Design the rim of a truck's overhead guard. It ties two posts together, holds the roof plate, and must pass the falling-object test of ISO 6055 with them. Coordinates: x from the centreline, y rearward from the nose, z from the ground.

1. Posts end at z = 2,020. The right one is a bent plate, 9.5 thick. Its outer face follows the body's line: front arc of 1,655.2 radius about (0, 1,660), straights at 17.5°, a 45.2 corner, flank at x = 605.2. The left one is a bar at x = -600 to -575, y = 130 to 181.
2. The roof plate, 9.5 thick, lies inside the rim with its top at z = 2,110. A cross bar closes the rear, up to y = 480.
3. An equipment housing begins at z = 2,122. Above the right post, from x = 500 outward, the gap under it must be shut without touching.
4. Three cameras with M16 stems look out at z = 2,060: ahead on the centreline, and to each side at y = 435.

Yearly need: 300.

A falling load hits the roof plate, and the rim must pass the blow to only two posts. I use one continuous strip of 12.7 mm S355, cut flat and bent to the body's line, so no joint lies in a front corner; the two rear corners are where the rear bar is welded in. The test still has to prove it.

The outer face is flush with the right post, and the strip covers about 8 mm of the left post's thickness, so both weld on from below. The strip is 90 high, from z = 2,020 to the roof plate's top at 2,110, which gives the roof plate and rear bar a full edge to weld to.

On the right, from x = 500 round the corner and along the flank, the strip rises to 2,121. This lip shuts the gap and stays 1 mm under the housing. It comes from the same cut, so it costs no extra piece.

The three camera holes are tapped M16 straight into the plate.

The part in CadQuery (millimetres):

```python
"""Guard frame."""

import math
import cadquery as cq

T5 = 4.76
T13 = 12.7
HALF, AXLE_Y, NOSE_ANGLE, CORNER_R = 610, 1660, 17.5, 50  # the nose is an arc about the middle of the load axle
POST_X = 500
GUARD_LOW, GUARD_TOP, GUARD_END, CAMERA_Z = 2020, 2110, 480, 2060
HOUSING_LOW = 2122
SLOPE = math.radians(NOSE_ANGLE)


def polar(r, angle, about=(0, 0)):
    return about[0] + r * math.cos(math.radians(angle)), about[1] + r * math.sin(math.radians(angle))


def on_flat(by, x):
    """Where the straight between the nose's arc and its corner, inset by so much, reaches x."""
    return x, AXLE_Y - (AXLE_Y - by) / math.cos(SLOPE) + x * math.tan(SLOPE)


def nose(by):
    """The space within the body line, inset by so much, over the guard's height."""
    half = HALF - by
    centre = on_flat(CORNER_R, HALF - CORNER_R)
    arc_x, arc_y = polar(AXLE_Y - by, NOSE_ANGLE - 90, (0, AXLE_Y))
    low_x, low_y = polar(CORNER_R - by, NOSE_ANGLE - 90, centre)
    mid_x, mid_y = polar(CORNER_R - by, (NOSE_ANGLE - 90) / 2, centre)
    return (
        cq.Workplane("XY", origin=(0, 0, GUARD_LOW))
        .moveTo(-half, GUARD_END)
        .lineTo(-half, centre[1])
        .threePointArc((-mid_x, mid_y), (-low_x, low_y))
        .lineTo(-arc_x, arc_y)
        .threePointArc((0, by), (arc_x, arc_y))
        .lineTo(low_x, low_y)
        .threePointArc((mid_x, mid_y), (half, centre[1]))
        .lineTo(half, GUARD_END)
        .close()
        .extrude(HOUSING_LOW - 1 - GUARD_LOW)
    )


lip = on_flat(T5, POST_X)
above = (
    cq.Workplane("XY", origin=(0, 0, GUARD_TOP))
    .polyline([(-HALF, -10), (lip[0], -10), polar(20, NOSE_ANGLE - 90, lip), polar(20, NOSE_ANGLE + 90, lip), (lip[0], GUARD_END), (-HALF, GUARD_END)])
    .close()
    .extrude(HOUSING_LOW - GUARD_TOP)
)

# camera holes, in the nose and in both flanks
front_hole = cq.Workplane("XZ", origin=(0, 0, CAMERA_Z)).circle(16 / 2).extrude(-20)
side_holes = cq.Workplane("YZ", origin=(0, 435, CAMERA_Z)).circle(16 / 2).extrude(HALF, both=True)

result = nose(T5).cut(nose(T5 + T13)).cut(above).cut(front_hole).cut(side_holes)
```
